A toy robot sees a hand by the echo of two infrared emitters, with a receiver between them. This part must keep the emitters' light from reaching the receiver any other way, and it forms the visible face of the three ports. Heights run forward from the sensor board's face, x from the receiver's axis, in mm.
- Emitters: 3 mm lamps at x ±8.7, with 3.8 flanges at height 2 to 3 and tips at 7.2.
- A dark window covers the receiver. Its 6.6 square flange is 1 thick with its front at 5.2, and its 5.5 round stem reaches 10.
- The chest's opening has round ends of 5.15 radius about x ±8.7. The skin is about 7.5 high in the middle and 6.3 at the outer ports.
- A trim 0.12 above the skin holds the part in. Its holes are 6.4, 7.8 and 6.4 across, joined by a slot 2.8 high.
- Yearly need: 100,000.

Ordinary dark plastic can be clear to infrared, so this is ABS filled with carbon black. It is one moulding from a foam gasket on the board to the outside, because any joint on the way would leak light.

It stands on the gasket. Each lamp's flange has a 6.6 mm pocket, and from height 4.2 a tube of 3.5, narrowing to 3.4 by its draft, leads out. The tube ends at 8.7, so the lamp's tip lies at least 1.5 back from its mouth and can't shine sideways. Between each lamp's pocket and the receiver's there is 1.5 mm of black wall.

The receiver's pocket is 7.8 square at its mouth, and its draft leaves 0.54 round the window's flange for the remains of its gate. The stem sits in a 5.56 bore and is cemented from behind.

The body has ends of 5 mm radius and stops 0.05 under the chest's skin. Only the narrower ports and their bar go on through the trim, so the trim traps it without a screw, but not tightly: it can move 0.05 + 0.12 = 0.17 mm forward. If its rear face stood on the bare board, a gap of that height could open under its walls and let light from the lamps through to the receiver. So the rear face ends 0.5 mm short of the board, and a 1 mm gasket of soft foam, filled with carbon black like the part, cut to the shape of that face and stuck on it, goes between them. The foam pushes the part against the trim, 0.17 forward of the heights given here. Even there it is squeezed to 0.5 + 0.17 = 0.67 mm, and closes the gap. All pockets open to the rear and come off one core.

The part in CadQuery (millimetres):

```python
"""Sensor baffle. Opaque from the sensor board to the outside: each emitter shines out of a tube of its own, so its light can reach the receiver only by an echo; a foam gasket seals the rear face on the board. Its face is the three ports and their bar.
Forward is -y here: the sensor board's face lies at y = -17.6, and the receiver's axis at x = 0, z = 193.5."""

import math
import cadquery as cq

SKIN_DRAFT, CORE_DRAFT = 2.0, 0.6
GATE_ROOM = 0.6  # between a gate's vestige and what moves past it
SLIP = 0.06
LED_D = 3
CHEST = [(153.5, -21, 21, 17, 8, 8), (157, -23.5, 23.5, 18.5, 9, 9), (162.5, -21.3, 21.3, 18.5, 8, 8), (167, -23, 23, 20.5, 9, 9), (176, -27.3, 27.3, 23, 11, 11), (184, -29.3, 29.3, 24.7, 11, 11), (191, -29, 29, 25.3, (10, 11), (10, 11)), (204, -24.8, 24.8, 25, (8, 11), (8, 11)), (212, -22.2, 22.2, 22, (7, 9), (7, 9)), (217, -20.4, 20.4, 16.5, 6, 6)]
PORT_Z, PORT_PITCH, PORT_D, SIDE_PORT_D, PORT_BAR = 193.5, 8.7, 7.4, 6, 2.4
PORT_TOP, SIDE_PORT_TOP = 27.8, 26.3
BAFFLE_R = 5
BAFFLE_ROOF = 22.8
SENSOR_H = 17.6
GASKET_ROOM = 0.5  # between the rear face and the board, for a foam gasket that is 1 thick when free
WINDOW_D = 5.5
WINDOW_FLANGE = 6.6


def tan(angle):
    return math.tan(math.radians(angle))


def through(rows, s):
    """The row at s, on curves that pass through the given rows and never overshoot them."""
    s = min(max(s, rows[0][0]), rows[-1][0])
    k = min(sum(r[0] <= s for r in rows), len(rows) - 1) - 1
    rate = lambda i: [(v - u) / (rows[i + 1][0] - rows[i][0]) for u, v in zip(rows[i], rows[i + 1])]
    slope = lambda i: [2 * p * q / (p + q) if p * q > 0 else 0 for p, q in zip(rate(max(i - 1, 0)), rate(min(i, len(rows) - 2)))]
    step = rows[k + 1][0] - rows[k][0]
    t = (s - rows[k][0]) / step
    return [(1 + 2 * t) * (1 - t) ** 2 * a + t * (1 - t) ** 2 * step * p + t * t * (3 - 2 * t) * b + t * t * (t - 1) * step * q for a, b, p, q in zip(rows[k], rows[k + 1], slope(k), slope(k + 1))]


def curve(poles):
    """The cubic spline with these poles and evenly spaced knots, drawn through its points at the knots."""
    a, b = poles, poles[::-1]
    points = [
        a[0],
        (a[1] * 3 + a[2] * 7 + a[3] * 2) * (1 / 12),
        *((p + q * 4 + r) * (1 / 6) for p, q, r in zip(a[2:-4], a[3:-3], a[4:-2])),
        (b[1] * 3 + b[2] * 7 + b[3] * 2) * (1 / 12),
        b[0],
    ]
    ends = [(a[1] - a[0]) * 3, (b[0] - b[1]) * 3]
    return cq.Edge.makeSpline(points, tangents=ends, parameters=[float(k) for k in range(len(points))], scale=False)


def hull(rows, wall, soft, crown, count):
    """The room inside the front half of a sculpted link, lofted through its rows, with bevels rounded over soft and a crowned face.
    It runs past the parting face."""
    rows = [(*r[:4], *(v for c in r[4:] for v in (c if isinstance(c, tuple) else (c, c)))) for r in rows]
    lean, floor = tan(SKIN_DRAFT), -1.5

    def sides(s):
        _, a0, a1, h, p0, q0, p1, q1 = through(rows, s)
        h -= crown * (a1 - a0 - p0 - p1) / 2
        points = [cq.Vector(a, v) for a, v in ((a0, 0), (a0 + lean * (h - q0), h - q0), (a0 + p0, h), (a1 - p1, h), (a1 - lean * (h - q1), h - q1), (a1, 0))]
        return [(cq.Vector(u.y - v.y, v.x - u.x).normalized(), (u + v) * 0.5) for u, v in zip(points, points[1:])]

    def cross(m, d, n, e):
        return cq.Vector(d * n.y - e * m.y, m.x * e - n.x * d) * (1 / (m.x * n.y - m.y * n.x))

    def polygon(s):
        near = [(sides(round(s + wall * f, 2)), wall * math.sqrt(1 - f * f)) for f in (-0.95, -0.8, -0.6, -0.3, 0, 0.3, 0.6, 0.8, 0.95)]
        lines = [(n, min(n.dot(there[k][1]) - by for there, by in near)) for k, (n, _) in enumerate(sides(round(s, 2)))]
        lines = [(cq.Vector(0, -1), -floor), *lines, (cq.Vector(0, -1), -floor)]
        for k in (2, 4):  # a bevel keeps some width
            lines[k] = lines[k][0], min(lines[k][1], lines[k][0].dot(cross(*lines[k - 1], *lines[k + 1])) - 0.35)
        points = [cross(*u, *v) for u, v in zip(lines, lines[1:])]
        top = (points[2] + points[3]) * 0.5 + cq.Vector(0, crown * (points[3].x - points[2].x) / 2)
        return [*points[:3], top, *points[3:]]

    def section(s):
        points = polygon(s)
        flank = lambda p, q: p + (q - p) * min(soft / (q - p).Length, 1 / 3)
        poles = [points[0], *(v for p, q, r in zip(points, points[1:], points[2:]) for v in (flank(q, p), q, flank(q, r))), points[-1]]
        shear = lean * (max(0, 1 - (s - first) / 4) - max(0, 1 - (last - s) / 4))  # the end faces have draft too
        poles = [cq.Vector(p.x, -p.y, s + shear * p.y) for p in poles]
        return cq.Wire.assembleEdges([curve(poles), cq.Edge.makeLine(poles[-1], poles[0])])

    first, last = rows[0][0] + wall, rows[-1][0] - wall
    fine = [first + (last - first) * k / 60 for k in range(61)]
    shapes = [polygon(s) for s in fine]
    run = [0]
    for u, v in zip(shapes, shapes[1:]):
        run.append(run[-1] + math.hypot(fine[1] - fine[0], 1.5 * max((p - q).Length for p, q in zip(u, v))))
    sections = []
    for step in range(count):
        at = run[-1] * step / (count - 1)
        k = min(sum(r <= at for r in run), 60) - 1
        sections.append(section(fine[k] + (fine[1] - fine[0]) * (at - run[k]) / (run[k + 1] - run[k])))
    return cq.Workplane(obj=cq.Solid.makeLoft(sections))


def front(h):
    """A workplane that faces forward at height h, centred on the receiver's axis."""
    return cq.Workplane("XZ", origin=(0, -h, PORT_Z))


SIDE_PORTS = [(-PORT_PITCH, 0), (PORT_PITCH, 0)]
REAR = SENSOR_H + GASKET_ROOM
BAR_TOP = SIDE_PORT_TOP - 0.2

baffle = (
    front(REAR)
    .slot2D(2 * (PORT_PITCH + BAFFLE_R), 2 * BAFFLE_R)
    .extrude(28 - REAR, taper=CORE_DRAFT)
    .intersect(hull(CHEST, 0.05, soft=4, crown=0.16, count=26))
)

# Three round ports, linked by a bar.
baffle = (
    baffle
    .union(front(BAFFLE_ROOF).pushPoints(SIDE_PORTS).circle(SIDE_PORT_D / 2).extrude(SIDE_PORT_TOP - BAFFLE_ROOF, taper=CORE_DRAFT))
    .union(front(BAFFLE_ROOF).circle(PORT_D / 2).extrude(PORT_TOP - BAFFLE_ROOF, taper=CORE_DRAFT))
    .union(front(BAFFLE_ROOF).rect(2 * PORT_PITCH, PORT_BAR).extrude(BAR_TOP - BAFFLE_ROOF, taper=CORE_DRAFT))
)

# The receiver's window and its flange
flange = cq.Sketch().rect(WINDOW_FLANGE + 2 * GATE_ROOM, WINDOW_FLANGE + 2 * GATE_ROOM).vertices().fillet(0.6)
baffle = (
    baffle
    .cut(front(SENSOR_H - 1).placeSketch(flange).extrude(BAFFLE_ROOF - SENSOR_H + 1, taper=CORE_DRAFT))
    .cut(front(BAFFLE_ROOF).circle((WINDOW_D + SLIP) / 2).extrude(30 - BAFFLE_ROOF, taper=CORE_DRAFT))
)

# The emitters' tubes
for d, top in ((6.6, BAFFLE_ROOF - 1), (LED_D + 0.6, 30)):
    baffle = baffle.cut(front(SENSOR_H - 1).pushPoints(SIDE_PORTS).circle(d / 2).extrude(top - SENSOR_H + 1, taper=CORE_DRAFT))

result = baffle
```
